This is the front crosswise member of a small field rover's welded frame. Measured from its middle, four 30 mm square members butt against its rear face at 195 and 285 mm to each side, their tops level with its own, and two 3 mm motor brackets join it 142 mm out. It also carries the front of the deck on two upright M5 bolts, 165 mm each side of the middle; each bolt has a post with a 10 mm shank that must stand on something solid, and the deck's underside lies 4 mm above the frame. A bump puts 175 N upward into it 246 mm from the middle. It lives outdoors in mud and rain, the machine may be 900 mm wide, and 20 are needed a year.

The rail needs stiffness in the vertical direction and a flat face to weld to, so I take 25 x 50 x 1.2 mm S235 tube and stand it upright. With the frame held at its middle, 175 N x 246 mm is 43 N m; the section modulus is about 2,220 mm³, which gives 19 MPa. The thin wall is therefore ample.

A length of 600 mm ends flush with the outer faces of the outermost members. It is sawn square and drilled, then painted after welding.

A bolt pulled tight across a hollow tube would dent it. So the upper wall has 10.2 mm holes that let the posts through to the floor, and the floor has 5.5 mm holes for the bolts. The clamping force then runs through post and floor, and the walls aren't drawn together.

The part in build123d (millimetres):

```python
"""Rail."""

from build123d import *

RAIL_W = 25
RAIL_H = 50
TUBE_WALL = 1.2
TUBE_R = 2
CLEAR = {2: 2.4, 3: 3.4, 4: 4.5, 5: 5.5, 6: 6.6}  # clearance holes by screw size
CRUSH_D = 10  # sleeves that keep a bolt from crushing its tube
CRUSH_HOLE = CRUSH_D + 0.2
TRACTOR_W = 600
DECK_BOLT_Y = 165
LOW = (Align.CENTER, Align.CENTER, Align.MIN)


def tube(w, h, wall, length, corner=TUBE_R):
    """Rectangular tube along x, about its middle."""
    with BuildPart() as piece:
        with BuildSketch(Plane.YZ):
            RectangleRounded(w, h, corner)
            RectangleRounded(w - 2 * wall, h - 2 * wall, corner - wall, mode=Mode.SUBTRACT)
        extrude(amount=length / 2, both=True)
    return piece.part


with BuildPart() as rail:
    add(tube(RAIL_W, RAIL_H, TUBE_WALL, TRACTOR_W))
    with GridLocations(2 * DECK_BOLT_Y, 0, 2, 1):
        Hole(CLEAR[5] / 2)
        Cylinder(CRUSH_HOLE / 2, RAIL_H, align=LOW, mode=Mode.SUBTRACT)

result = rail.part
```
